In a robot vacuum's bin, fine dust must be caught before the air reaches the fan, at a pressure difference of about 500 Pa. The filter stands upright across a passage 30.6 mm high. The passage runs from a flat front wall to the bin's curved rear wall, 68 mm behind it at the floor and 68.5 mm at the top, with a rounded corner at the rear of the floor. Ribs on floor and lid leave a channel 3.8 mm wide. On the clean side the filter is backed by a plastic grid, 66.8 × 30.4 × 1.5 mm, to which it is glued. Owners lift it out to knock it clean. 50,000 are needed a year, plus spares.

Air takes any gap round a filter, so the felt has to be its own seal. I cut it larger than the passage: 31.4 mm high against 30.6, and about 69.3 mm long against 68 to 68.5. Its edges then press on floor, lid and both walls, with no separate gasket.

The rear edge leans by 0.2 mm to follow the bin's wall, and the lower rear corner has a radius of 3.4 mm for the rounded floor.

Felt 2 mm thick and the 1.5 mm grid make 3.5 mm, which slides into the 3.8 mm channel. The air pushes with only 500 Pa × 0.067 × 0.030 m = 1 N, and the grid takes that. A flat outline in soft sheet suits a steel-rule die, which is also cheap enough for spares.

The part in CadQuery (millimetres):

```python
"""Filter felt. x runs forward, y up and z toward the grid; the origin is on the dusty face, at the middle of the grid's outline."""

import math
import cadquery as cq

WALL = 2.4
BODY_R = 170
FLOOR = 15
SPLIT = 48
TRAY_Y = -96
FILTER_X = 33
FILTER_R = 3.4
FELT_T = 2

FILTER_Y = (-math.sqrt((BODY_R - WALL - 1) ** 2 - (FILTER_X + 1.7) ** 2), TRAY_Y - 0.2)
FILTER = (FILTER_Y[1] - FILTER_Y[0], SPLIT - FLOOR - WALL - 0.2)


def felt_corners():
    """The felt stands out round its frame, and presses on floor, walls and lid."""
    x, y = FILTER[0] / 2, FILTER[1] / 2 + 0.5
    return [(-x - 1.7, -y), (x + 0.8, -y), (x + 0.8, y), (-x - 1.9, y)]


felt = (
    cq.Workplane("XY")
    .polyline(felt_corners())
    .close()
    .extrude(FELT_T)
    .edges("|Z")
    .edges("not <XY")
    .fillet(0.5)
    .edges("|Z")
    .edges("<XY")
    .fillet(FILTER_R)
)

result = felt
```
